The saddle is the white skin that wraps the shoulder's side frames above the column. Design the far half; it meets the other half on the robot's middle plane.

Datum: the tilt axis on that plane. Behind is away from the tool.
- The side frame is 9 thick, its outer face 88 out, with an ear of 55 radius round the axis. Screw heads stand up to 4 off it, the foremost 8.6 ahead and 48.7 up.
- It has 6 mm holes 43.3 ahead and 7.6 below, and 100 behind and 68 below.
- Its upper edge falls 27.3° to the rear. M3 threads stand square to it, 83.5 out, at 47.4 behind and 37.4 up, and at 109.6 behind and 5.3 up.
- A liner goes on first. Its rim runs round the ear at 64.1 to 66.5 radius and on to the rear as a deck, whose underside is 11.6 and 17.8 over those two threads, with a 6.6 mm hole above each. Its outer edge stands about 88 out at the front of the ear and 95 above the tilt axis; at the rear it runs about 101 from the turning axis.
- A further M3 thread faces rearward 173 behind, 103 below and 8.5 out.
- The lower edge sits on a ring 118 below, of 99.5 radius about the turning axis, 91 behind. The ring's lip is 4 high, 96.1 in radius.

It gets knocked, and must come off with hand tools. 100 a year.

Pegs point inward, two screws come from above and one from behind, so no single mould opening would free the part. I print it in PA12 with a 3 mm wall, which thins to 2.5 at the front of the ear, and paint it white.

An ear of 67 radius covers the frame's ear. At the axis the skin is about 100 out. It draws in toward the top and the front, which leaves some 3 mm over the foremost screw head. It clears the liner's outer edge by only 0.3. The edge is rounded by 2, since people will bump into it.

Two pegs of 5.7 enter the frame's 6 mm holes, and their 9 mm shoulders rest on its face. They place the cover and take side knocks, so the screws need only hold it on. Two lugs, 10 wide and 10 high, stand on the sloping edge and pass under the liner's deck with about 1 mm to spare. A 10 mm boss beside the rear seam takes the third screw.

At the bottom the skin becomes a round collar. Its inside is 96.6 in radius, 0.5 outside the ring's lip, which keeps the long lower edge from being pushed in; outward, the third screw holds its rear end, and only the collar's own stiffness the rest. It stops 0.2 short of the middle plane.

The model, in CadQuery:

```python
"""Far saddle. The origin lies on the turning axis (J1) at the floor, z up and the tool toward -x; the brief's datum, on the tilt axis (J2), is at x = -91, z = 614."""

import math
import cadquery as cq

J2_X, J2_Z = -91, 614
WALL = 3  # large covers
SEAM = 0.2  # each half stays this far from the parting plane
RING_Z, RING_H, RING_R = 488, 8, 99.5
COVER_SCREW_Y = 8.5
SADDLE_Z, COLLAR_TOP = RING_Z + RING_H, 526
SADDLE_ROWS = [(SADDLE_Z + 3, 100.4), (530, 102.5), (565, 104.5), (605, 105), (645, 104), (690, 102)]  # z, radius of the back
SADDLE_NOSE = 315  # long half axis of the ellipse on which the ears run forward
EAR_R = 67
EAR_EDGE = 2
SADDLE_BACK_Z = 610
DECK_T = 12
DECK_Z = 505
TOWER_L = 160
FRAME_Y, FRAME_T, FRAME_EAR_R, FRAME_FOOT = 79, 9, 55, 38
Y = cq.Vector(0, 1, 0)
FAR = 400


def polar(r, angle, centre=(0, 0)):
    return centre[0] + r * math.cos(math.radians(angle)), centre[1] + r * math.sin(math.radians(angle))


def tangent(a, b):
    """Direction in degrees of a string that runs from circle a to circle b, each (x, y, r), with the circles on its left."""
    return math.degrees(math.atan2(b[1] - a[1], b[0] - a[0]) - math.asin((b[2] - a[2]) / math.dist(a[:2], b[:2])))


def string_round(outline, *circles):
    """A sketch as a string lies round circles (x, y, r), taken anticlockwise; a negative radius is a hollow."""
    for k, c in enumerate(circles):
        a, b = tangent(circles[k - 1], c), tangent(c, circles[(k + 1) % len(circles)])
        sweep = (b - a) % 360 if c[2] > 0 else -((a - b) % 360)
        start, middle, end = (polar(c[2], a - 90 + f * sweep, c) for f in (0, 0.5, 1))
        outline = outline.lineTo(*start) if k else outline.moveTo(*start)
        if c[2]:
            outline = outline.threePointArc(middle, end)
    return outline.close()


def vase(line, less=0, past=0):
    """The solid inside a smooth line of (radius, z)."""
    points = [(r - less, z) for r, z in line]
    (r0, z0), (r1, z1) = points[0], points[-1]
    outline = cq.Workplane("XZ").moveTo(r0, z0).spline(points[1:], includeCurrent=True)
    if past:
        outline = outline.lineTo(r1, z1 + past)
    outline = outline.lineTo(0, z1 + past).lineTo(0, z0 - past)
    if past:
        outline = outline.lineTo(r0, z0 - past)
    return outline.close().revolve(360, (0, 0, 0), (0, 1, 0))


CLEAR = {2: 2.4, 2.5: 2.9, 3: 3.4, 4: 4.5, 5: 5.5, 6: 6.6}


def saddle_body(less=0):
    """The saddle before its side view is cut: a half circle behind J1 and a long ellipse ahead of it."""
    sections = []
    for z, r in SADDLE_ROWS:
        r, front = r - less, -170
        ahead = [(x, r * math.sqrt(1 - (x / SADDLE_NOSE) ** 2)) for x in (front, -135, -100, -65, -30)]
        behind = [polar(r, a) for a in range(90, 0, -15)]
        side = ahead + behind
        points = [cq.Vector(x, y, z) for x, y in side + [(r, 0)] + [(x, -y) for x, y in side[::-1]]]
        sections.append(cq.Wire.assembleEdges([cq.Edge.makeSpline(points), cq.Edge.makeLine(points[-1], points[0])]))
    return cq.Workplane(obj=cq.Solid.makeLoft(sections))


def saddle_view(y0, less=0):
    """Side view of the saddle, drawn out from y0: the ear round J2, a hollow slope to the back, and the jaw line down to the ring."""
    return string_round(
        cq.Workplane("XZ", origin=(0, y0, 0)),
        (J2_X, J2_Z, EAR_R - less),
        (-30, 620, 104 - less),
        (12, SADDLE_Z + 4 + less, 0),
        (125, SADDLE_Z + 4 + less, 0),
        (125, SADDLE_BACK_Z - 8 - less, 0),
        (305, 1270, -(690 + less)),
    ).extrude(y0 - FAR)


DECK_BACK = TOWER_L / 2 + 2
PEG_D = 6
PEGS = [polar(44, 190), (100, -68)]
FRAME_BACK = (FRAME_FOOT - J2_X - 12, -12, 12)
FRAME_SLOPE = tangent(FRAME_BACK, (0, 0, FRAME_EAR_R)) - 90  # the way that the straight edge behind the ear faces
SADDLE_LUGS, SADDLE_LUG_W, SADDLE_LUG_H = (25, 95), 10, 10  # each saddle is screwed down on that edge so far behind the ear, through its liner's deck
SADDLE_UP = cq.Vector(polar(1, FRAME_SLOPE)[0], 0, polar(1, FRAME_SLOPE)[1])
SADDLE_SEATS = [SADDLE_UP * FRAME_EAR_R + Y.cross(SADDLE_UP) * behind for behind in SADDLE_LUGS]
BOSS_D, DIMPLE_D = 10, 6.6
COLLAR_LINE = [(RING_R + 0.1, SADDLE_Z), (100.5, 511), (101.5, COLLAR_TOP)]
SADDLE_SEAT = 96


def saddle_seats():
    """Where a saddle's lugs lie on the side frame."""
    middle = cq.Vector(J2_X, FRAME_Y + FRAME_T / 2, J2_Z)
    return [cq.Plane(origin=p + middle, xDir=Y.cross(SADDLE_UP), normal=SADDLE_UP) for p in SADDLE_SEATS]


def make_far_saddle():
    """The +y half of the white saddle."""
    above = cq.Workplane(origin=(0, 0, COLLAR_TOP)).box(2 * FAR, 2 * FAR, 2 * FAR, centered=(True, True, False))
    room = saddle_body(WALL).intersect(saddle_view(-FAR, WALL).union(above))
    half = cq.Workplane(origin=(0, SEAM, 0)).box(2 * FAR, FAR, 2 * FAR, centered=(True, False, False))
    inside = saddle_body(1)

    saddle = (
        saddle_body()
        .intersect(saddle_view(SEAM))
        .faces("%BSPLINE")
        .edges()
        .filter(lambda edge: edge.Center().y > 10 and edge.Center().z > SADDLE_Z + 5)
        .fillet(EAR_EDGE)
    )
    saddle = saddle.union(vase(COLLAR_LINE).intersect(half)).cut(room).cut(vase(COLLAR_LINE, WALL, 1))

    # screw beside the rear seam
    screw_y, screw_z = COVER_SCREW_Y, DECK_Z + DECK_T / 2
    boss = cq.Workplane("YZ", origin=(DECK_BACK, screw_y, screw_z)).circle(BOSS_D / 2).extrude(SADDLE_SEAT + 3 - DECK_BACK)
    bore = cq.Workplane("YZ", origin=(0, screw_y, screw_z)).circle(CLEAR[3] / 2).extrude(FAR)
    dimple = cq.Workplane("YZ", origin=(SADDLE_SEAT, screw_y, screw_z)).circle(DIMPLE_D / 2).extrude(FAR)
    saddle = saddle.union(boss).cut(bore).cut(dimple)

    for d, y in ((PEG_D - 0.3, FRAME_Y + 2), (9, FRAME_Y + FRAME_T)):  # on the side frame
        posts = cq.Workplane("XZ", origin=(J2_X, y, J2_Z)).pushPoints(PEGS).circle(d / 2).extrude(-30)
        saddle = saddle.union(posts.intersect(inside))

    for seat in saddle_seats():  # lugs on the side frame's edge
        lug = (
            cq.Workplane(seat)
            .center(0, -FRAME_T / 2)
            .box(SADDLE_LUG_W, 30 + FRAME_T / 2, SADDLE_LUG_H, centered=(True, False, False))
            .intersect(inside)
        )
        saddle = saddle.union(lug).cut(cq.Workplane(seat).circle(CLEAR[3] / 2).extrude(SADDLE_LUG_H))
    return saddle


result = make_far_saddle()
```
